A gear in a robot's aluminium wrist turns on needles round a fixed stud, and a fitter must be able to move that stud slightly toward the neighbouring gear until the mesh has no play, then lock it from the far side. From the wrist's flat seat, 28 mm across, a 10 mm reamed hole goes 6.8 mm back, its centre 0.2 mm off the gear's nominal axis at right angles to the line between the gears. On the other side the gear and its 16 mm needle cage lie from 2.7 to 12.7 mm and need a screwed keeper beyond. The gear pushes sideways with 2.7 kN at 8.45 mm. Per year: 1,500.

Needles run on the journal, so the stud is 16MnCr5, with its 16 mm journal case-hardened and ground.

For the adjustment, the 10 mm shank is milled 0.2 mm off the journal's axis. Turning the stud by a slot in the shank's end moves the gear up to 0.2 mm toward or away from its neighbour. An M6 thread in the same end then locks it.

The sideways push tips the stud with 2.7 × 8.45 = 23 N·m. The short shank couldn't hold that, so a 27 mm flange, 2.5 mm thick, sits on the wrist. With 9 kN from the M6 screw, this seat, 13.2 mm in radius inside its chamfer, begins to open only at 9 × (13.2² + 5²) / (4 × 13.2) = 34 N·m.

The journal is 10.4 mm long and leaves the 10 mm gear 0.2 mm at each end. An M4 thread in its nose takes the keeper's screw.

CAD program (FreeCAD, mm):

```python
"""Idler stud, about the journal's axis. The wrist's flat seat is at z = -34.3; the journal points to -z and the shank to +z."""

import math
import FreeCAD as App
import Part
from FreeCAD import Vector

PITCH = {4: 0.7, 6: 1}
TIGHT = 0.01
IDLER_BEARING = (16, 20, 10)
ECCENTRIC = 0.2
IDLER_START = -47
IDLER_END = IDLER_START + IDLER_BEARING[2]
STUD_NOSE, STUD_SHOULDER, STUD_SEAT, STUD_END, STUD_FLANGE_D = IDLER_START - 0.2, IDLER_END + 0.2, -34.3, -28, 27


def round_piece(d, start, end, chamfer, levels, y=0):
    """A cylinder between two levels, with its rims at the given levels chamfered."""
    piece = Part.makeCylinder(d / 2, end - start, Vector(0, y, start))
    rims = [e for e in piece.Edges if isinstance(e.Curve, Part.Circle)
            and any(abs(e.CenterOfMass.z - level) < 1e-4 for level in levels)]
    return piece.makeChamfer(chamfer, rims)


def tapped(d, depth, y, level):
    """A blind tapped hole down from level, with the drilled hole and its tip under the thread."""
    drill, deep = d - PITCH[d], depth + 2 * PITCH[d]
    tip = drill / 2 * math.tan(math.radians(20))
    return [
        Part.makeCylinder(d / 2, depth, Vector(0, y, level - depth)),
        Part.makeCylinder(drill / 2, deep, Vector(0, y, level - deep)),
        Part.makeCone(0, drill / 2, tip, Vector(0, y, level - deep - tip)),
    ]


journal = round_piece(IDLER_BEARING[0], STUD_NOSE, STUD_SHOULDER, 0.5, [STUD_NOSE])
flange = round_piece(STUD_FLANGE_D, STUD_SHOULDER, STUD_SEAT, 0.3, [STUD_SHOULDER, STUD_SEAT])
shank = round_piece(10 - TIGHT, STUD_SEAT, STUD_END, 0.3, [STUD_END], ECCENTRIC)
stud = flange.multiFuse([journal, shank]).removeSplitter()

stud_tap = tapped(6, 9.5, ECCENTRIC, STUD_END)
stud_slot = Part.makeBox(14, 1.6, 1.2, Vector(-7, ECCENTRIC - 0.8, STUD_END - 1.2))
keeper_tap = Part.makeCylinder(4 / 2, 8, Vector(0, 0, STUD_NOSE))  # runs into the stud tap's drilled hole

result = stud.cut(stud_tap + [stud_slot, keeper_tap]).removeSplitter()
Part.show(result)
```
